- A swinging blade that cuts grass and light brush. Two hang back to back on each pin of a rotor.
- The pin is 88 mm from the rotor's axis and carries a bush 18 mm in diameter. Both blades share 8.8 mm between two lugs.
- The rotor's tube has a radius of 57 mm. Blade tips must stay within 170 mm.
- Pins are 38 mm apart along the rotor, and the cut must have no gaps. The last pin's middle is 47 mm from a side plate.
- Speed: 2,880 rpm. Stones are struck daily.
- It should give long service before replacement.
- 6,000 a year.

The blade needs a hard edge and must survive stones, so I use 42CrMo4, hardened and tempered after forming. It is laser-cut from 4 mm plate, 40 mm wide, and bent once by 45 degrees at a 10 mm inside radius. Two 4 mm shanks fit the 8.8 mm gap with play.

The hole is 18.4 mm, 45 mm from the fold. The 50 mm leg then reaches 170 mm radius and about 38 mm sideways, so neighbouring pairs overlap.

Both edges are ground at 25 degrees with a 0.4 mm land. When one is blunt, the blade is turned round.

The leg pulls with 0.048 kg × 0.15 m × (302 rad/s)² = 0.66 kN. Acting 18 mm to the side, that is 12 N m. If the section beside the hole carried all of it, (40 − 18.4) × 4² / 6 = 58 mm³ would see about 210 MPa, which is low for hardened steel.

CAD program (CadQuery, mm):

```python
"""Flail blade. The cutting leg lies on z = 0 along +x, bevelled on both edges so that it can be turned round."""

import math
import cadquery as cq

SIDES = (-1, 1)
FLAIL_W, FLAIL_T, FLAIL_SHANK, FLAIL_LEG, FLAIL_BEND, FLAIL_BEVEL = 40, 4, 45, 50, 10, 25
FLAIL_BUSH = 18
EDGE_START = 12
EDGE_LAND = 0.4

half, top = FLAIL_W / 2, FLAIL_SHANK + FLAIL_W / 2 - 2
setback = (FLAIL_BEND + FLAIL_T) * math.tan(math.pi / 8)  # from the sharp corner to the start of the bend


def on_shank(u, depth=0):
    """Point (x, z) at u along the shank, depth in from its outer skin."""
    return (depth - u) * math.cos(math.pi / 4), (depth + u) * math.sin(math.pi / 4)


# the bent strip, drawn from the side
blade = (
    cq.Workplane("XZ")
    .moveTo(FLAIL_LEG, 0)
    .lineTo(setback, 0)
    .tangentArcPoint(on_shank(setback), relative=False)
    .lineTo(*on_shank(top))
    .lineTo(*on_shank(top, FLAIL_T))
    .lineTo(*on_shank(setback, FLAIL_T))
    .tangentArcPoint((setback, FLAIL_T), relative=False)
    .lineTo(FLAIL_LEG, FLAIL_T)
    .close()
    .extrude(half, both=True)
)

# the eye and the cropped corners, with x along the shank
shank = cq.Plane(origin=(0, 0, 0), xDir=(-1, 0, 1), normal=(1, 0, 1))
blade = blade.cut(cq.Workplane(shank).center(FLAIL_SHANK, 0).circle((FLAIL_BUSH + 0.4) / 2).extrude(6, both=True))
for side in SIDES:
    corner = [(top - 9, side * half), (top, side * half), (top, side * (half - 11))]
    blade = blade.cut(cq.Workplane(shank).polyline(corner).close().extrude(FLAIL_T))

# the cutting edges
run = FLAIL_T / math.tan(math.radians(FLAIL_BEVEL))
for side in SIDES:
    bevel = [(side * half, EDGE_LAND), (side * half, FLAIL_T + EDGE_LAND), (side * (half - run), FLAIL_T + EDGE_LAND)]
    blade = blade.cut(cq.Workplane("YZ").workplane(offset=EDGE_START).polyline(bevel).close().extrude(FLAIL_LEG))

result = blade
```
